- Final gear of a reducer, 300 Nm at 58 rpm, both directions, oil splashed. 5,000 a year.
- Datum, mm: its own axis; z rearward along it.
- Driven by a 22-tooth pinion 55 above: module 1, pressure angle 25°, right-hand helix 7.73°, shift +0.15, toothed from z 63 to 118. Wanted ratio 3.9 to 4.0. Flanks are not to be ground.
- Shaft: seat 30.006 up to z 115.5, with a key 8×7×50 starting at z 62 and standing 3 proud. The shaft is pressed in from the front, and the key must find its way before the fit grips.
- Held between a spacer ring ending at z 54 (38 outside) and a circlip at z 115.
- Ahead of z 63 a bearing housing comes within 28 of the axis. Behind z 117 stands a fixed wall.
- It must come off the shaft again for repair.

A centre distance of 55 with this pinion gives 109 teeth in all, so the gear has 87, left-hand, with a shift of −0.15. The tooth force is 300/0.0439 = 6.8 kN. Unground flanks need a low load per millimetre, so I use nearly all the room: 50 wide, z 65 to 115, or 137 N/mm. The steel is 16MnCr5, hobbed and carburised to 60 HRC.

Ahead of the teeth only a 46 mm hub continues to the spacer, passing under the bearing housing. Ring-shaped hollows, 12 deep in each face, save weight and leave a 26 mm web.

The bore is 29.99, a press on the shaft. Its first 13 mm are opened to 30.4, so the key is about 6 mm into its keyway before the fit bites. The key alone would see 20 kN / (42 × 3) = 159 MPa, and the press fit relieves it. Two M8 holes on a 63 circle take a puller.

The model, in CadQuery:

```python
"""Output gear."""

from math import acos, atan, cos, degrees, pi, radians, sin, tan
import cadquery as cq

COUNTER_Y = 55
OUT_FRONT = (30, 62, 25, 21)  # BS2-2206-2RS, locates its shaft; greased for life, since it is above the oil with the shaft up
M2, COUNTER_TEETH, GEAR_TEETH, SHIFT2 = 1, 22, 87, 0.15  # the pinion's root is as thick as its journals, so the hob runs out without a neck
PRESSURE, BACKLASH = 25, 0.06
HELIX2 = degrees(acos(M2 * (COUNTER_TEETH + GEAR_TEETH) / 2 / COUNTER_Y))
GEAR = (M2, GEAR_TEETH, -SHIFT2, -HELIX2, 65, 115)
GEAR_HUB = (OUT_FRONT[0], 46, 54, 13)  # the key's flanks are 6 in before the fit bites
HUB_UNDER, HUB_CHAMFER, LEAD_PLAY = 0.01, 2, 0.4
GEAR_DISH = (50, 76, 12)
FORGE_DRAFT = 10
PULLER_M, PULLER_PCD = 8, 63  # two tapped holes, plugged in the furnace, draw the output gear off its shaft
GEAR_KEY = (8, 7, 50, 62, 4)


def polar(d, angles, y=0):
    return [(d / 2 * cos(radians(a)), y + d / 2 * sin(radians(a))) for a in angles]


PULLER_HOLES = polar(PULLER_PCD, (90, 270))


def solid(profile):
    """A body of revolution through (diameter, z) points, closed along the axis."""
    points = [(0, profile[0][1]), *[(d / 2, z) for d, z in profile], (0, profile[-1][1])]
    return cq.Workplane("XZ").polyline(points).close().revolve(360, (0, 0, 0), (0, 1, 0))


def radii(gear):
    """Root, pitch and tip radius."""
    module, teeth, shift, helix = gear[:4]
    pitch = module * teeth / 2 / cos(radians(helix))
    return pitch - module * (1.25 - shift), pitch, pitch + module * (1 + shift)


def twist(gear, z):
    """How far a tooth has turned at z."""
    return degrees((z - gear[4]) * tan(radians(gear[3])) / radii(gear)[1])


def toothed(gear):
    """Helical involute teeth. They are left as hobbed, since the shop has no gear grinder"""
    module, teeth, shift, helix, z0, z1 = gear
    root, pitch, top = radii(gear)
    angle = atan(tan(radians(PRESSURE)) / cos(radians(helix)))
    base = pitch * cos(angle)

    def point(r, a):
        return r * cos(radians(a)), r * sin(radians(a))

    def flank(r, side, turn):
        roll = acos(min(base / r, 1))
        half = (pi / 2 + 2 * shift * tan(radians(PRESSURE)) - BACKLASH / module) / teeth + tan(angle) - angle - tan(roll) + roll
        root_fillet = 0.06 * module / r * (r == root)
        return point(r, turn + side * degrees(half + root_fillet))

    steps = [root + (top - root) * k / 6 for k in range(7)]
    section = cq.Workplane("XY", origin=(0, 0, z0))
    for k in range(teeth):
        turn = k * 360 / teeth
        section = (
            section.spline([flank(r, -1, turn) for r in steps])
            .threePointArc(point(top, turn), flank(top, 1, turn))
            .spline([flank(r, 1, turn) for r in steps[::-1]])
            .threePointArc(point(root, turn + 180 / teeth), flank(root, -1, turn + 360 / teeth))
        )
    return section.close().twistExtrude(z1 - z0, twist(gear, z1))


def keyway(width, reach, z0, z1):
    return cq.Workplane("XY", origin=(0, 0, z0)).box(reach, width, z1 - z0, centered=(False, True, False))


def hub_keyway(key, bore):
    """Width and reach of the keyway over a key."""
    return key[0], bore / 2 + key[1] - key[4] + 0.3


def dishes(gear, dish):
    """The ring-shaped hollows in the two faces of a forged gear."""
    inner, outer, depth = dish
    lean = 2 * tan(radians(FORGE_DRAFT))
    edge = [(inner - 5 * lean, -5), (inner + depth * lean, depth), (outer - depth * lean, depth), (outer + 5 * lean, -5)]
    return (
        cq.Workplane("XZ")
        .polyline([(d / 2, gear[4] + z) for d, z in edge])
        .close()
        .revolve(360, (0, 0, 0), (0, 1, 0))
        .edges("%CIRCLE and >Z")
        .fillet(3)
        .mirror("XY", (0, 0, (gear[4] + gear[5]) / 2), union=True)
    )


def hub_profile(gear, hub):
    return [(hub[1] - 2 * HUB_CHAMFER, hub[2]), (hub[1], hub[2] + HUB_CHAMFER), (hub[1], gear[4])]


def bore_profile(gear, hub):
    seat, _, z, lead = hub
    bore, mouth = seat - HUB_UNDER, seat + LEAD_PLAY
    return [(mouth + 1, z), (mouth, z + 0.5), (mouth, z + lead), (bore, z + lead + 1), (bore, gear[5] - 0.5), (seat + 1, gear[5])]


def gear_wheel(gear, dish, hub, key):
    return (
        toothed(gear)
        .union(solid(hub_profile(gear, hub)))
        .cut(dishes(gear, dish))
        .cut(solid(bore_profile(gear, hub)))
        .cut(keyway(*hub_keyway(key, hub[0]), hub[2], gear[5]))
    )


pullers = (
    cq.Workplane("XY", origin=(0, 0, GEAR[4]))
    .pushPoints(PULLER_HOLES)
    .circle(PULLER_M / 2)
    .extrude(GEAR[5] - GEAR[4])
)

result = gear_wheel(GEAR, GEAR_DISH, GEAR_HUB, GEAR_KEY).cut(pullers)
```
